Equipment of up to 136 kg, spread over the whole area, stands on this top surface of a robot's deck. Five rails, 25.4 mm wide, support it lengthwise at 0, ±95.25 and ±190.5 mm from the centre; the frame measures 406.4 × 558.8 mm outside. Two aluminium posts, 50.8 mm long fore and aft, stand against the frame's sides 98.4 mm ahead of the centre and rise past the sheet, with 406.4 mm between them. The outer rails have M6 slot nuts at 0 and ±240 mm along their length. An emergency stop box, 68 mm square, stands 153 mm right of the centre and 193.6 mm behind it. Two M4 screws hold it from below, 8 mm inward of its middle and 22 mm to either side, and its cable gland, 16.7 mm across, hangs 10 mm outward of the middle. Temperatures may vary by 30 °C. The surface should wipe clean. Ten are wanted each year.

With rails this close the sheet only spans 70 mm, so 6 mm acrylic is enough: the spread payload is 5.9 kPa and stresses it below 1 MPa. One small foot between two rails is another matter. All 136 kg on a 70 mm wide strip would give about 56 MPa, near what acrylic bears at all, so the rating holds for spread loads only.

Laser cutting gives outline and holes in one pass, with a smooth edge. The sheet is as long as the frame, 558.8 mm, with 2 mm corners, but only 404.4 mm wide. At the frame's full 406.4 mm it would have no gap between the posts, and across this width it outgrows the aluminium by about 0.6 mm for 30 °C, so it would jam there and bow. The narrower outline leaves 1 mm on each side.

Acrylic grows more than aluminium: over the 480 mm between the end screws, about 0.7 mm for 30 °C. The six fixing holes are therefore 8 mm for M6 screws, under washers. The stop box gets two 4.5 mm holes and a 20 mm hole that passes its gland.

The part in OpenSCAD (millimetres):

```openscad
// Deck sheet.

$fn = 96;

SIDES = [1, -1];  // left, right
CLEAR_4 = 4.5;
RAIL = 25.4;
DECK_W = 406.4;
DECK_L = 558.8;
DECK_FRONT = -181;
DECK_SHEET = 6;
POST_GAP = 1;  // on each side, since the sheet outgrows the frame between the posts
RAIL_X = (DECK_W - RAIL) / 2;
DECK_Y = DECK_FRONT + DECK_L / 2;
SHEET_HOLE = 8;  // the sheet grows with heat under its washers
SHEET_SCREWS = [for (s = SIDES, y = [-240, 0, 240]) [s * RAIL_X, DECK_Y + y]];
STOP_AT = [-153, 292];
STOP_LEAD = [STOP_AT[0] - 10, STOP_AT[1]];
STOP_SCREWS = [for (s = SIDES) [STOP_AT[0] + 8, STOP_AT[1] + s * 22]];

module rounded_rectangle(w, l, r) {
    offset(r = r)
        square([w - 2 * r, l - 2 * r], center = true);
}

module holes(d, spots) {
    for (spot = spots)
        translate([spot[0], spot[1] - DECK_Y])
            circle(d = d);
}

linear_extrude(height = DECK_SHEET)
    difference() {
        rounded_rectangle(DECK_W - 2 * POST_GAP, DECK_L, 2);
        holes(SHEET_HOLE, SHEET_SCREWS);
        holes(CLEAR_4, STOP_SCREWS);
        holes(20, [STOP_LEAD]);
    }
```
